- Job: tie the two long beams of a load-carrying vehicle's chassis together under its top plate.
- The long beams' inner faces are 584 mm apart. The beam fills that width and touches the plate's underside, which is the height datum.
- Three places: two near the front, with 105 mm free below the plate, and one at the rear.
- At the rear place a battery slides out underneath; its top is 54 mm below the plate.
- Load: take half the payload, 25 kN, at mid-span on simple supports.
- Indoors, dry, painted after the chassis is joined.
- One piece for all three places; 120 a year.

One section has to work upright at the front and under a 54 mm limit at the rear. A 50.8 × 101.6 box with a 6.35 wall does both. Upright it is the stiffer way round; laid flat it is 50.8 mm high and clears the battery by 3.2 mm.

With 25 kN at mid-span the moment is 25,000 × 584/4 = 3.65 kN m. That gives about 98 MPa upright, across the vent hole, and 141 MPa flat, well under the 355 MPa at which S355 yields. The flat place sets the section.

The piece is stock tube sawn square to 584 mm and welded to beams and plate. Both ends are then closed, so a 6 mm hole in one narrow wall lets the air out during welding.

CAD program (build123d, mm):

```python
"""Cross beam. Drawn upright about its middle, x along it: the plate's underside is at z = 50.8, and the vent hole faces down.
For the rear place it is turned a quarter about x, and the plate is then 25.4 above the middle."""

from build123d import *

CROSS_BEAM = (50.8, 101.6, 6.35, 10)
BAY_X = 292
ON_FLOOR = (Align.CENTER, Align.CENTER, Align.MIN)
CUT = Mode.SUBTRACT


def peg(at, way, d, length, mode=Mode.ADD):
    with Locations(Plane(at, z_dir=way)):
        Cylinder(d / 2, length, align=ON_FLOOR, mode=mode)


def box_tube(section, start, end):
    w, h, wall, r = section
    with BuildSketch(Plane.YZ.offset(start)) as ring:
        RectangleRounded(w, h, r)
        RectangleRounded(w - 2 * wall, h - 2 * wall, r - wall, mode=CUT)
    extrude(ring.sketch, end - start)


section = CROSS_BEAM
length = 2 * BAY_X

with BuildPart() as tube:
    box_tube(section, -length / 2, length / 2)
    peg((0, 0, -section[1] / 2), (0, 0, 1), 6, section[2] + 2, CUT)

result = tube.part
```
